A steering reducer stands upright through a hole in a steel shelf, with its pinion below. This part hangs it from the shelf. Datum: the pinion's axis, x toward the steering axis, and the shelf's underside as z = 0.

- Reducer: 60 mm diameter, flange face at z = -18, 40 mm pilot, four M5 threads on a 52 mm circle.
- Shelf: four M8 screws from above, at x = -20 and 14, y = ±46, with play in the shelf to set the gear's backlash.
- Pinion: 55 mm diameter, top at z = -33; the ring gear's top is at z = -34.
- A bearing stands at x = 31, a fixed wall at x = -43.
- A guard is screwed up from below on the two M8 positions at x = -20.
- Torque 44 N m, which puts 1,760 N on the teeth at z = -44.
- 60 a year.

The backlash depends on this part staying square and stiff, and only 60 are needed. It is milled from a block of 6061-T6 in two set-ups.

The block measures 64 x 120 x 28 mm. A channel 62 mm wide takes the reducer and leaves a 10 mm floor with the 40 mm pilot bore. The block ends at x = 29, 2 mm short of the bearing, and its underside is 6 mm above the ring.

The M5 heads lie right over the pinion, so they are sunk 5 mm, flush with the underside.

The teeth push 44 mm below the shelf, a moment of 1,760 x 0.044 = 77 N m. Across 92 mm that pulls 77 / 0.092 / 2 = 420 N on each of two screws. The teeth also push the pinion away with 640 N, which adds about as much on one of them. The M8 threads run through the full 28 mm of the solid sides, so the shelf's screws enter from above and the guard's from below in the same holes.

CAD program (CadQuery, mm):

```python
"""Reducer mount. x and y are the brief's; z counts from the ground, so the shelf's underside, the brief's z = 0, lies at SHELF_Z = 364."""

import cadquery as cq

CLEAR = {3: 3.4, 4: 4.5, 5: 5.5, 6: 6.6, 8: 9, 10: 11, 12: 13.5}  # clearance holes
SIDES = (-1, 1)

LID_Z = 310
RING_H = 22
SLEW_B = 35
SLEW_Z, RECESS = LID_Z + RING_H, 3
SHELF_Z = SLEW_Z + SLEW_B - RECESS
MOUNT_Z, MOUNT_FLOOR, MOUNT_X, MOUNT_W = 336, 10, (-35, 29), 120
MOUNT_SCREWS = [(x, s * 46) for x in (-20, 14) for s in SIDES]
REDUCER_Z = MOUNT_Z + MOUNT_FLOOR
REDUCER_D = 60


def block(width, z):
    """A box as long as the mount, between two heights."""
    return cq.Workplane("XY", origin=(MOUNT_X[0], 0, z[0])).box(
        MOUNT_X[1] - MOUNT_X[0], width, z[1] - z[0], centered=(False, True, False)
    )


def make_reducer_mount():
    body = block(MOUNT_W, (MOUNT_Z, SHELF_Z)).cut(
        block(REDUCER_D + 2, (REDUCER_Z, SHELF_Z))
    )
    return (
        cq.Workplane("XY", origin=(0, 0, MOUNT_Z))
        .add(body)
        .pushPoints([(0, 0)])
        .circle(40 / 2)
        .cutBlind(MOUNT_FLOOR)
        .polarArray(26, 45, 360, 4)
        .circle(CLEAR[5] / 2)
        .cutBlind(MOUNT_FLOOR)
        .polarArray(26, 45, 360, 4)
        .circle(9 / 2)
        .cutBlind(5)
        .pushPoints(MOUNT_SCREWS)
        .circle(8 / 2)
        .cutBlind(SHELF_Z - MOUNT_Z)
    )


result = make_reducer_mount()
```
